Compressed air at up to 6.9 bar crosses the joint between a robot's tool changer and its tool at five places, and this part seals each of them against the port in the tool half, again and again as tools are changed. It sits in a hole 15 mm across and 6.5 mm deep in the tool face, over an 8.5 mm air passage. A brass sleeve, 10.5 mm outside and 8.5 mm inside, supports it from within, from 0.8 mm below the face to the hole's floor. It must be replaceable from the front and work from +5 to +60 °C with oily air; 1,500 are needed a year.

Oil in the air points to NBR. The rubber is moulded straight over the brass sleeve, so the two go in as one piece.

Its shank is 15.7 mm across for a 15 mm hole. The sleeve can't give way, so the 2.6 mm wall is squeezed by 13 %, which seals it and holds it without glue. A tapered end helps it in. An 18.2 mm bead rests on the tool face and sets the depth.

Above the bead the bushing steps down to a lip 11.6 mm across, 3.6 mm above the face. At its top the lip is only about 1 mm thick round its 9.5 mm bore, so it yields easily when the tool half presses on it. Rounded edges let it meet the port without catching.

CAD program (build123d, mm):

```python
"""Air bushing."""

from build123d import *

BUSH_SEAT_D, BUSH_SEAT_DEPTH, BUSH_SQUEEZE = 15, 6.5, 0.7  # squeezes the wall by 13 %
BUSH_BEAD_D, BUSH_BEAD_H, BUSH_STEP_D, BUSH_STEP_H = 18.2, 1.5, 15.2, 2.6
BUSH_LIP_D, BUSH_H, BUSH_BORE = 11.6, 3.6, 9.5
SLEEVE_D, SLEEVE_TOP = 10.5, -0.8


def half_section(points, rounds=()):
    """A section to revolve about Z, from (radius, z) corners; rounds pairs corners with fillet radii."""
    with BuildSketch() as section:
        with BuildLine():
            Polyline(*points, close=True)
        make_face()
        for corner, radius in rounds:
            fillet(section.vertices().sort_by_distance((*corner, 0))[0], radius)
    return Plane.XZ * section.sketch


shank, bead, step, lip, bore = (BUSH_SEAT_D + BUSH_SQUEEZE) / 2, BUSH_BEAD_D / 2, BUSH_STEP_D / 2, BUSH_LIP_D / 2, BUSH_BORE / 2
section = half_section([
    (bore, BUSH_H), (lip, BUSH_H), (lip + BUSH_H - BUSH_STEP_H, BUSH_STEP_H), (step, BUSH_STEP_H), (step, BUSH_BEAD_H), (bead, BUSH_BEAD_H), (bead, 0),
    (shank, 0), (shank, 1 - BUSH_SEAT_DEPTH), (shank - 0.5, -BUSH_SEAT_DEPTH), (SLEEVE_D / 2, -BUSH_SEAT_DEPTH), (SLEEVE_D / 2, SLEEVE_TOP), (bore, SLEEVE_TOP),
], [((bead, BUSH_BEAD_H), 1), ((step, BUSH_STEP_H), 0.6), ((lip, BUSH_H), 1), ((bore, BUSH_H), 0.3)])
with BuildPart() as bushing:
    revolve(section, Axis.Z)

result = bushing.part
```
